In a dental articulator each end of the hinge runs along a slot in an upright. This part is the bearing between shaft and slot, and it also keeps the hinge centred between the uprights. Distances in millimetres from the midplane:

- Shaft journal 5.96 across, with a shoulder 7.96 across at 41.45.
- Upright's bearing rim at 48.5, 14.5 wide over its rounded edges, round a slot 10.00 wide that allows 6 of travel.
- A plunger crosses the slot from 52.5 outward and must not be touched.
- End play between part and rim: 0.05, set at assembly.
- Total play across the slot, journal included: 0.2 at most.
- When only one joint slides, the shaft skews along the slot by up to 3.5°.
- It runs dry, among plaster dust, against metal.
- Quantity: 8,000 a year.

Running dry on metal suggests acetal. The fits I want, 0.04 mm in the slot and 0.04 mm on the journal, are closer than I would trust to a mould, so it is turned from rod, with neck, land and bore cut in one holding.

The 14 mm flange is 7 mm long, which fills the space from shoulder to rim less the 0.05 mm of end play. The 9.96 mm neck goes 3.8 mm into the slot and stops about 0.3 mm short of the plunger.

Skew decides the flange's face. At 3.5 degrees the edge of a flat flange, where it overlaps the rim beside the slot, would swing out about 0.3 mm and jam. So only a land 10.8 mm across is flat, and outside it the face is coned back by 0.2 mm. A land of 11.2 mm with a cone of 0.15 mm would not be enough. At 3.5 degrees the face 6 mm from the axis swings out 0.20 mm beside the slot; that cone would take off 0.04 mm there and the tilted shaft draws the face back 0.09 mm, which would leave 0.07 mm against 0.05 mm of end play. The part would bind by about 0.02 mm. With the smaller land and the deeper cone, the skew needs about 0.04 mm at 3.5 degrees. It needs slightly more part way, at about 2.4 degrees: there the land's edge swings out 0.085 mm and the shaft draws it back only 0.042 mm, which leaves 0.043 mm. That still uses up most of the end play, so it has to be tried over the whole skew.

The part in CadQuery (millimetres):

```python
"""Collar. A turned and reamed bush. The neck runs in the slot and the land on the rim; outside the land the flange is coned, so that the shafts can skew.
z = 0 is the end that meets the shaft's shoulder, 41.45 from the midplane, and z runs outward."""

import cadquery as cq

FIT = 0.04
SLOT_W = 10
JOURNAL_D = 6
COLLAR_D, COLLAR_LENGTH, COLLAR_EDGE = 14, 7, 0.4
COLLAR_LAND_D, COLLAR_CONE, NECK_LENGTH = 10.8, 0.2, 3.8


bore, neck, flange, end = JOURNAL_D / 2, (SLOT_W - FIT) / 2, COLLAR_D / 2, COLLAR_LENGTH + NECK_LENGTH
collar = (
    cq.Workplane("XZ")
    .moveTo(bore, 0)
    .lineTo(flange - COLLAR_EDGE, 0)
    .lineTo(flange, COLLAR_EDGE)
    .lineTo(flange, COLLAR_LENGTH - COLLAR_CONE)
    .lineTo(COLLAR_LAND_D / 2, COLLAR_LENGTH)
    .lineTo(neck, COLLAR_LENGTH)
    .lineTo(neck, end - COLLAR_EDGE)
    .tangentArcPoint((neck - COLLAR_EDGE, end), relative=False)
    .lineTo(bore, end)
    .close()
    .revolve(360, (0, 0, 0), (0, 1, 0))
)

result = collar
```
